Needed: the wash-water tank of a cleaning robot, 300 a year, to hold 12 kg.

Coordinates: x from the robot's centre line, y to the rear, heights from the mat it stands on.

- Rims round the foot, 15 mm high: inner faces at x 228, y −174 and y 134. Leave play.
- Posts of 16 mm at (26.5, −160) and (26.5, 120). A second tank's face lies at x 20. A 9 mm hose and three leads run through the gap between the tanks.
- The cover narrows upward. At height 284 its inside is nearly round: measured from (0, −12), it lies 197 off at the front, 203 at the sides and 208 at the rear.
- A plate at height 291 holds the tank down through a foam ring. It has a 60 mm hole at (75, −3), and the filling cap, for a 40 mm mouth, sits above height 300.
- Rear face, x 170: a spin-welded outlet for a 12 mm hole, with a 20 mm flange.
- Front face, x 120: a float switch in a 25 mm grommet hole, to report empty.
- Water with detergent.

An odd space has to be filled with a seamless vessel, at a volume that will not pay for a blow mould. Rotational moulding in HDPE suits it: a 4 mm wall and outer edges rounded to 10 mm, so the powder flows evenly.

The outer face leans from x 224 at the foot to 170 at the top, following the cover, which it clears by over 5 mm. Brimful, neck included, the tank holds about 12.1 litres; with the top at x 165 it would hold about 11.9, and miss the 12 kg. The inner corners are cut by 22 mm, which clears the posts by about 5 mm. A 56 mm neck rises to height 323 and leaves 2 mm all round in the plate's hole.

The outlet sits 31 mm up, because its flange must clear the 15 mm rim. The float hole is at 37 mm, just above the outlet. When the float reports empty, about 1.7 litres still lie below it, of which 1.4 lie under the outlet and can't be drawn; with the hole at 45 mm it would be about 2.1 litres. The ports are drilled in a jig after moulding.

The model, in build123d:

```python
"""Clean tank. Its z runs from the floor under the robot; the mat that the tank stands on has its top at z 307."""

import functools
from build123d import *

SIDES = (1, -1)  # left, right
CUT = Mode.SUBTRACT
HEAD_Y = -3  # axis of the tanks' necks
DECK_Z = 296
DECK_T = 3
DECK_TOP = DECK_Z + DECK_T
COVER_T = 3
TANK_FRONT = -170
TANK_REAR = 130
TANK_TOP = 591
TANK_WALL = 4
TANK_FILLET = 10
TANK_FOOT, TANK_HEAD = (224, 30, 20), (170, 65, 35)  # a tank's outer face, and the chamfers of its front and rear corner
SPLIT_X, TANK_GAP, POST_CORNER = 26.5, 13, 22  # 12 litres of clean water lie left of the gap, and room for 16 of dirty right of it
MAT_T = 5
TANK_Z = DECK_TOP + COVER_T + MAT_T
CLEAN, DIRTY = SIDES
NECK_X, NECK_D, MOUTH_D = {CLEAN: 75, DIRTY: -48}, {CLEAN: 56, DIRTY: 108}, {CLEAN: 40, DIRTY: 96}  # a hand goes into the second tank
NECK_TOP = 630
NECK_FILLET = 5
NECK_ROOT = 3
CLEAN_OUTLET_X, OUTLET_Z = 170, 338
TANK_SWITCH_AT = {CLEAN: (120, 344), DIRTY: (-60, 495)}  # empty, and full at 11.5 litres
SEAL_D = 25
DOWN = (0, 0, -1)


def rod(d, z0, z1, mode=Mode.ADD):
    """A cylinder along z, at the current places."""
    with Locations((0, 0, (z0 + z1) / 2)):
        Cylinder(d / 2, abs(z1 - z0), mode=mode)


def bores(d, places, depth=16):
    """Holes square through a wall, at places that face out of it."""
    with Locations(*places):
        Cylinder(d / 2, depth, mode=CUT)


def tank_section(tank, z, inset):
    """The outer corners clear the cover, the inner ones the posts."""
    share = (z - TANK_Z) / (TANK_TOP - TANK_Z)
    out, front, rear = (a + (b - a) * share for a, b in zip(TANK_FOOT, TANK_HEAD))
    inner = tank * SPLIT_X + TANK_GAP / 2
    corners = [(inner, TANK_FRONT + POST_CORNER), (inner + POST_CORNER, TANK_FRONT), (out - front, TANK_FRONT), (out, TANK_FRONT + front),
               (out, TANK_REAR - rear), (out - rear, TANK_REAR), (inner + POST_CORNER, TANK_REAR), (inner, TANK_REAR - POST_CORNER)]
    with BuildSketch(Plane.XY.offset(z)) as section:
        Polygon(*[(tank * x, y) for x, y in corners][::tank], align=None)
        if inset:
            offset(amount=-inset, kind=Kind.INTERSECTION)
    return section.sketch


@functools.cache
def tank_body(tank, inset):
    top, neck = TANK_TOP - inset, NECK_D[tank] - 2 * inset
    with BuildPart() as body:
        loft([tank_section(tank, z, inset) for z in (TANK_Z + inset, top)], ruled=True)
        fillet(body.edges(), TANK_FILLET - inset)
        with Locations((NECK_X[tank], HEAD_Y)):
            rod(neck, top - 10, NECK_TOP - inset)
        rims = [e for e in body.edges().filter_by(GeomType.CIRCLE) if abs(e.radius - neck / 2) < 0.01]
        fillet([e for e in rims if e.center().Z < NECK_TOP - 10], NECK_ROOT + inset)
        fillet(body.faces().sort_by(Axis.Z)[-1].edges(), NECK_FILLET - inset)
    return body.part


def on_rear(x, z):
    return Location(Plane((x, TANK_REAR, z), x_dir=DOWN, z_dir=(0, 1, 0)))


MOUTHS = {tank: Pos(NECK_X[tank], HEAD_Y, NECK_TOP) for tank in SIDES}
SWITCH_PORTS = {tank: Location(Plane((x, TANK_FRONT, z), x_dir=(1, 0, 0), z_dir=(0, -1, 0))) for tank, (x, z) in TANK_SWITCH_AT.items()}
CLEAN_PORTS = [(MOUTH_D[CLEAN], MOUTHS[CLEAN]), (SEAL_D, SWITCH_PORTS[CLEAN]), (12, on_rear(CLEAN_OUTLET_X, OUTLET_Z))]
outside = tank_body(CLEAN, 0)
inside = tank_body(CLEAN, TANK_WALL)
ports = CLEAN_PORTS

with BuildPart() as shell:
    add(outside)
    add(inside, mode=CUT)
    for d, place in ports:
        bores(d, [place], 12)

result = shell.part
```
